- Core of an oven door; everything else in the door mounts on it.
- Datum: x = 0 mid-oven, y = 0 at its foot, z outward from the oven's face.
- Steel skin, inside: x = -379 to 258.4, y = 19.6 to 434.4, z = 39.4.
- Glass, 3 mm on 0.5 mm tape, face at z = 40: x = -334 to 258.5, y = 77 to 370.
- Inner steel frame: seats at z = 26.8; screws at x = -328, -64, 200, y = 31 and 336. Its window: 432 x 172 mm about (-64, 183.5).
- Handle screws, M4: x = 215, y = 91.5 and 355.5; the handle takes 100 N outward and 140 N downward.
- Latch: 1.6 mm strip at x = 231.5, z = 24 to 32.5, y = 78 to 320; slides up 5.5 mm against a spring ending at y = 344. Its hooks enter the oven at y = 94 and 273.
- Rear cover: barbs at z = 31, y = 22.6 and 378, x = -280, -130, 20, 170.
- Vent grille behind the top: to z = 28.4.
- Hinges at the left: axis at x = -370, z = 19; arms, bracket ears and pin heads at y = 27.5 to 37.1 and 322.7 to 332.5. The brackets run on along the frame to y = 103.3 and 256.5, at x = -376 to -345 and out to z = 30.8. The upper arm lifts 3.2 mm when the door is hung.
- Warms by 20 K. 300,000 a year.

So many seats, posts and guides in one piece call for a moulding. I use flame-retardant ABS with a 2.8 mm front wall and a rim round it, shallow except at the left.

ABS grows more than steel: over 636 mm and 20 K the difference is about 0.9 mm. The panel is therefore 1 mm smaller than its skin at the right and at the top.

The glass lies in a recess 2.9 mm deep, open to the right edge. The opening behind it is 426 x 166 mm, 3 mm inside the frame's window all round, which hides the steel edge. Six bosses carry the frame.

Two forks guide the latch, a ribbed stop holds it at the bottom, and two posts take washers that keep it in. The ledges for the cover's barbs are formed through windows in the front wall, under the skin, so the mould needs no slides there. The top of the rim is cut back to pass the grille.

CAD program (FreeCAD, mm):

```python
"""Door panel."""

import math

import FreeCAD as App
import Part
from FreeCAD import Vector

HEIGHT = 435
THIN = 0.6
SHEET = 0.8
STRIP = 1.6
HEAVY = 3
DRAFT = 0.6
PILOT = 2.7
M4_CLEAR = 4.5
TOP = HEIGHT - THIN
CAVITY_H = 241
CAVITY_X = -64
FLOOR_Z = 63
CAVITY_Z = FLOOR_Z + CAVITY_H / 2
FRONT, RIM, GLASS_T, TAPE = 40, 29, 3, 0.5
GROWTH = 1  # room for the plastic to grow in its steel skin
SKIN_IN = FRONT - THIN
PANEL_WALL = 2.8
PANEL_BACK, GLASS_SEAT = SKIN_IN - PANEL_WALL, FRONT - GLASS_T - TAPE
SEAT_BACK = GLASS_SEAT - PANEL_WALL
SPLIT_X = 260
DOOR_FOOT = 19
DOOR_LEFT = -379
BAND = (76, 371)
GLASS_X = -335
COVER_FACE = 1.5
COVER_Y = (22.6, 378)
CATCH_X = (-280, -130, 20, 170)
CATCH_W = 14
CATCH_Z = 31
WINDOW = (432, 172, 8)
CHOKE_Z = 26
TOOTH_PITCH = 24
FRAME_SCREWS = [(i * 11 * TOOTH_PITCH, j * 152.5) for i in (-1, 0, 1) for j in (-1, 1)]
HANDLE_AT = (215, sum(BAND) / 2)
HANDLE_SCREW = 132
HANDLE_SCREWS = [(HANDLE_AT[0], HANDLE_AT[1] + s * HANDLE_SCREW) for s in (-1, 1)]
HINGE_Z = (27.5, 332.5)
THRUST_T = 0.8
BRACKET_Z = (HINGE_Z[0] + HEAVY + THRUST_T, HINGE_Z[1] - HEAVY - 1)
HINGE_LIFT = 3.2
SLOT_Z = (94, 273)
LATCH_X = 231.5
KEEPERS = [(LATCH_X + STRIP + 4.2, CAVITY_Z + s * 64) for s in (-1, 1)]
LATCH_FOOT = 78
LATCH_TOP = 320
LATCH_BAR = (24, 32.5)
KEEPER_Z = LATCH_BAR[0] - 0.1
SPRING_L = 24


def rects(points, w, h, r=0):
    return [(x, y, w, h, r) for x, y in points]


def rect(x0, x1, y0, y1, r=0):
    return rects([((x0 + x1) / 2, (y0 + y1) / 2)], abs(x1 - x0), abs(y1 - y0), r)


def shifted(points, by):
    return [(x + by[0], y + by[1]) for x, y in points]


def outline(x, y, w, h, r, z):
    """A rectangle about (x, y) at height z, its corners rounded by r."""
    a, b = w / 2 - r, h / 2 - r
    corners = [Vector(x + i * a, y + j * b, z) for i, j in ((-1, -1), (1, -1), (1, 1), (-1, 1))]
    if not r:
        return Part.makePolygon(corners + corners[:1])
    arcs = [Part.makeCircle(r, c, Vector(0, 0, 1), s, s + 90) for c, s in zip(corners, (180, 270, 0, 90))]
    edges = []
    for arc, following in zip(arcs, arcs[1:] + arcs[:1]):
        start = arc.valueAt(arc.LastParameter)
        end = following.valueAt(following.FirstParameter)
        edges += [arc, Part.LineSegment(start, end).toShape()]
    return Part.Wire(edges)


def prisms(profile, z0, z1, draft=0):
    """The profile extruded from z0 to z1, narrowing by draft on the way."""
    inset = abs(z1 - z0) * math.tan(math.radians(draft))
    solids = []
    for x, y, w, h, r in profile:
        base = outline(x, y, w, h, r, z0)
        if draft:
            end = outline(x, y, w - 2 * inset, h - 2 * inset, max(r - inset, 0), z1)
            solids.append(Part.makeLoft([base, end], True, True))
        else:
            solids.append(Part.Face(base).extrude(Vector(0, 0, z1 - z0)))
    return solids


def discs(points, d, z0, z1, draft=0):
    """Round posts from z0 to z1, narrowing by draft on the way."""
    length, along = abs(z1 - z0), Vector(0, 0, 1 if z1 > z0 else -1)
    if not draft:
        return [Part.makeCylinder(d / 2, length, Vector(x, y, z0), along) for x, y in points]
    end = d / 2 - length * math.tan(math.radians(draft))
    return [Part.makeCone(d / 2, end, length, Vector(x, y, z0), along) for x, y in points]


PANEL_EDGES = (DOOR_LEFT, SPLIT_X - 1 - THIN - GROWTH, DOOR_FOOT + THIN, TOP - GROWTH)
PANEL_WINDOW = ([(CAVITY_X, CAVITY_Z)], WINDOW[0] - 6, WINDOW[1] - 6, 8)


def catch_windows():
    """The windows in front of the ledges that the rear cover's barbs catch."""
    points = [(x, y + s * 0.05) for x in CATCH_X for y, s in zip(COVER_Y, (-1, 1))]
    return prisms(rects(points, CATCH_W + 2.2, 2.1), SKIN_IN, CATCH_Z - 0.1, DRAFT)


def top_band(x0, x1, y):
    """What is cut from the panel's rim where the door passes in front of the grille."""
    points = [(381, RIM - 1), (391, RIM + 5.5), (y, RIM + 5.5), (y, RIM - 1), (381, RIM - 1)]
    profile = Part.makePolygon([Vector(x0, py, pz) for py, pz in points])
    return Part.Face(profile).extrude(Vector(x1 - x0, 0, 0))


x0, x1, y0, y1 = PANEL_EDGES
bosses, bar = shifted(FRAME_SCREWS, (CAVITY_X, CAVITY_Z)), LATCH_X + STRIP

panel = (
    prisms(rect(x0, x1, y0, y1, 1), RIM, SKIN_IN, DRAFT)[0]
    .cut(prisms(rect(x0 + 2.4, x1 - 2, y0 + 2, y1 - 2, 1), RIM, PANEL_BACK, DRAFT))
    .fuse(prisms(rect(GLASS_X - PANEL_WALL, x1 - 1, BAND[0] - PANEL_WALL, BAND[1] + PANEL_WALL), PANEL_BACK, SEAT_BACK, DRAFT))
    .fuse(prisms(rect(LATCH_X + 1, bar + 1, LATCH_FOOT - 10, LATCH_FOOT - 1), PANEL_BACK, LATCH_BAR[1] - 5, DRAFT))  # gusset under the latch stop
    .cut(prisms(rect(GLASS_X, x1 + 5, *BAND), SKIN_IN, GLASS_SEAT, DRAFT))
    .cut(prisms(rects(*PANEL_WINDOW), GLASS_SEAT, SEAT_BACK))
    .cut(top_band(x0 + 2.4, x1 + 1, HEIGHT + 1))
    .fuse(prisms(rect(x0, x0 + 2.4, y0, y1), RIM, 4, DRAFT))  # wall at the hinges
    .fuse(prisms(rects([(x0 + 5, CAVITY_Z + 55 * i) for i in (-1, 0, 1)], 8, 2), PANEL_BACK, COVER_FACE + 2.2, DRAFT))  # ribs behind the rear cover's free edge
)
for z0, z1 in ((y0 - 1, BRACKET_Z[0] + 8), (BRACKET_Z[1] - 8, HINGE_Z[1] + HINGE_LIFT + 1)):
    panel = panel.cut(prisms(rect(x0 - 2, x0 + 4, z0, z1), 3, RIM, DRAFT))

panel = (
    panel.fuse(prisms(rects([(x, COVER_Y[1] + 1.45) for x in CATCH_X], CATCH_W + 6, 2.7), PANEL_BACK, RIM, DRAFT))
    .fuse(prisms(rects([(x, COVER_Y[0] - 1.15) for x in CATCH_X], CATCH_W + 2, 2), RIM, CATCH_Z - 0.1))
    .cut(catch_windows())
    .fuse(discs(bosses, 7.6, PANEL_BACK, CHOKE_Z + SHEET, DRAFT))
    .cut(discs(bosses, PILOT, CHOKE_Z, CHOKE_Z + 8.9))
    .cut(discs(HANDLE_SCREWS, M4_CLEAR, SEAT_BACK, GLASS_SEAT))
)
for y in SLOT_Z:  # forks that guide the latch at its hooks
    panel = (
        panel.fuse(prisms(rect(LATCH_X - 1, bar + 1, y - 3, y + 3), SEAT_BACK, LATCH_BAR[1] + 0.3))
        .fuse(prisms(rect(LATCH_X - 2.2, LATCH_X - 0.2, y - 4, y + 4), SEAT_BACK, 18, DRAFT))
        .fuse(prisms(rect(bar + 0.2, bar + 2.4, y - 4, y + 4), SEAT_BACK, 18, DRAFT))
    )

panel = (
    panel.fuse(discs(KEEPERS, 7.6, SEAT_BACK, KEEPER_Z, DRAFT))  # washers on these keep the latch in
    .cut(discs(KEEPERS, PILOT, KEEPER_Z, SEAT_BACK))
    .fuse(prisms(rect(LATCH_X + 0.2, bar + 6, LATCH_FOOT - 2.1, LATCH_FOOT + 0.1), SEAT_BACK, LATCH_BAR[1] - 6, DRAFT))  # latch stop
    .fuse(prisms(rect(LATCH_X - 4.5, bar + 4.5, LATCH_TOP + SPRING_L - 0.15, LATCH_TOP + SPRING_L + 2.4), SEAT_BACK, LATCH_BAR[0] - 1, DRAFT))  # spring seat
    .fuse(prisms(rect(LATCH_X, bar, LATCH_TOP + SPRING_L + 1, LATCH_TOP + SPRING_L + 8), SEAT_BACK, LATCH_BAR[0] + 2, DRAFT))
)

result = panel.removeSplitter()
Part.show(result)
```
